An infusion bag of 3 kg hangs above an instrument from a rod that slides up and down through a clamp. Design the rod with its hook. Measure from the rod's axis and the clamp's underside.

- Clamp: 44 mm high at its back; its top falls by 4° toward the nose, to 41.7 mm at the rod and 40.3 mm at the nose, where its edge is rounded by 1.5 mm. Guide holes of 6.1 mm; a gripping plate with a 6.07 mm hole holds the rod.
- The clamp's nose reaches 19.5 mm forward. The bag must hang at least 20 mm in front of it.
- Travel through the clamp: at least 270 mm.
- At the bottom the rod enters a closed tube, 10 mm inside, which ends 312 mm below the clamp's underside.
- A washer and an M3 x 6 screw on the lower end keep the rod from being pulled out.
- The bag's loop must not slip off when it swings.
- Daily wiping with disinfectant.
- 450 a year; each instrument has three.

The gripping plate fixes the rod at 6 mm, so the question is whether that carries the bag. The loop hangs 46.5 mm in front of the axis, 27 mm clear of the nose. Bending is 30 x 46.5 = 1,395 N mm, and the stress 1,395/21.2 = 66 MPa, low for stainless 304. With 300 mm standing free, the top leans by about 5 mm.

Bright round rod is bent cold in one plane, with two bends of 10 mm radius on the centre line. The first turns by 140° and leads a straight leg forward and down. The second turns back by 90°, so the tip ends 10 mm above the lowest point and keeps the loop in.

The straight stem is 344 mm long, which gives 304 mm of travel. At the lowest position its end and the stop screw reach 306.5 mm down, 5.5 mm short of the tube's end.

The lower end has an M3 thread 7 mm deep. Both ends are chamfered by 0.8 mm.

The model, in build123d:

```python
"""Hook. z = 0 is the rod's lower end, not the clamp's underside; z runs up the rod's axis, and the hook points forward, to -x."""

import math
from build123d import *

def tan(a):
    return math.tan(math.radians(a))


HOOK_D = 6
HOOK_BEND = 10
HOOK_TOP = 321
HOOK_END = 0.8
HOOK_ANGLES, HOOK_LEGS = (140, 90), (33, 12)
HOOK_TAIL = 36
DOWN = (Align.CENTER, Align.CENTER, Align.MAX)
CUT, FLIP = Mode.SUBTRACT, Rot(180, 0, 0)


def holes(places, d, depth, tip=False):
    """Holes from each place along its -z; a blind one may end in the drill's point."""
    with Locations(*places):
        Cylinder(d / 2, depth, align=DOWN, mode=CUT)
    if tip:
        with Locations(*places), Locations((0, 0, -depth)):
            Cone(0, d / 2, d / 2 / tan(59), align=DOWN, mode=CUT)


def tapped(places, d, depth):
    """Blind threads, with the tap drill three pitches deeper."""
    holes(places, d, depth)
    holes(places, d - PITCH[d], depth + 3 * PITCH[d], tip=True)


PITCH = {3: 0.5, 4: 0.7, 5: 0.8, 6: 1, 8: 1.25}
HOOK_STEM = HOOK_TAIL + HOOK_TOP - HOOK_BEND - HOOK_D / 2

with BuildPart() as hook:
    with BuildLine(Plane.XZ):
        stem = Line((0, 0), (0, HOOK_STEM))
        crest = JernArc(stem @ 1, stem % 1, HOOK_BEND, HOOK_ANGLES[0])
        leg = Line(crest @ 1, crest @ 1 + (crest % 1) * HOOK_LEGS[0])
        belly = JernArc(leg @ 1, leg % 1, HOOK_BEND, -HOOK_ANGLES[1])
        Line(belly @ 1, belly @ 1 + (belly % 1) * HOOK_LEGS[1])
    with BuildSketch():
        Circle(HOOK_D / 2)
    sweep()
    chamfer(hook.faces().filter_by(GeomType.PLANE).edges(), HOOK_END)
    tapped([FLIP], 3, 7)  # for the stop's screw

result = hook.part
```
